Each front corner of our driverless truck has a safety scanner hanging below a hood, which holds it and shields it from knocks. Please design the hood; 600 a year, half of them for the left and half for the right.

Datum: x from the cabinet's rear face (front is negative), y from the truck's centreline.

- The cabinet wall you join has its front at x = -340, its side at y = 330 and a corner of R80. The hood's top is level with the wall's top edge.
- Scanner: 1.05 kg, 102 mm square, centred at x = -363.5, y = 373.3 and turned to face 130 degrees from +x. It has four M5 threads on a 100 mm circle, at 45 degrees to its facing direction.
- An upright plate at x = -250 to -242 joins you from below and reaches y = 442.
- Stay within x = -480 and y = 500. Nothing may stand proud on top.

The scanner is light, so knocks set the thickness. A flat 8 mm plate of S235, laser-cut and welded to the cabinet wall, does the job without a bend.

The inner edge follows the wall round its R80 corner. It runs on, as the plate tapers, to y = 105 along the front and x = -165 along the side, so the weld is much longer than the scanner is wide. The outer edge passes beyond the scanner's body on all its exposed sides, with rounded corners, so the plate is hit first.

Left and right would be mirror images. I countersink the four M5 holes from both faces, so the same plate turned over serves the other side and screw heads always lie flush. Each countersink is 2.85 mm deep, which leaves 2.3 mm of plain hole between them in 8 mm.

CAD program (CadQuery, mm):

```python
"""Scanner hood."""

import math
import cadquery as cq

FRONT = -340
HALF = 330  # half the cabinet's width
CORNER = 80
CORNER_X, CORNER_Y = FRONT + CORNER, HALF - CORNER  # centre of the front corner
SCANNER_TURN, SCANNER_OUT = 130, 161  # from the centre of the front corner
SCANNER_AT = (
    CORNER_X + SCANNER_OUT * math.cos(math.radians(SCANNER_TURN)),
    CORNER_Y + SCANNER_OUT * math.sin(math.radians(SCANNER_TURN)),
)
HOOD_T = 8
CLEAR = {3: 3.4, 4: 4.5, 5: 5.5, 6: 6.6, 8: 9, 10: 11, 12: 13.5}
SUNK = {3: 6.72, 5: 11.2, 6: 13.44, 8: 17.92, 10: 22.4, 12: 26.88}  # heads of ISO 10642


def polar(pcd, count, start=0):
    return [(pcd / 2 * math.cos(a), pcd / 2 * math.sin(a)) for a in (math.radians(start + 360 * k / count) for k in range(count))]


def outline(corners, thickness):
    """A plate through corners (x, y) or (x, y, radius)."""
    plate = cq.Workplane("XY").polyline([c[:2] for c in corners]).close().extrude(thickness)
    for x, y, radius in (c for c in corners if len(c) > 2):
        plate = plate.edges(cq.selectors.NearestToPointSelector((x, y, thickness / 2))).fillet(radius)
    return plate


SCANNER_SCREWS = [(SCANNER_AT[0] + x, SCANNER_AT[1] + y) for x, y in polar(100, 4, SCANNER_TURN + 45)]

hood = outline(
    [(FRONT + 20, 105), (FRONT - 8, 105), (-360, 262, 60), (-446, 368, 20), (-372, 465, 20), (-236, 455, 30), (-165, HALF + 8), (-165, 105)],
    HOOD_T,
).cut(outline([(0, 0), (0, HALF), (FRONT, HALF, CORNER), (FRONT, 0)], HOOD_T))

# from both faces: one piece serves both sides
top = cq.Workplane("XY", origin=(0, 0, HOOD_T))
underside = cq.Workplane(cq.Plane(origin=(0, 0, 0), xDir=(1, 0, 0), normal=(0, 0, -1)))  # its y runs along -Y
hood = hood.copyWorkplane(top).pushPoints(SCANNER_SCREWS).cskHole(CLEAR[5], SUNK[5], 90)
hood = hood.copyWorkplane(underside).pushPoints([(x, -y) for x, y in SCANNER_SCREWS]).cskHole(CLEAR[5], SUNK[5], 90)

result = hood
```
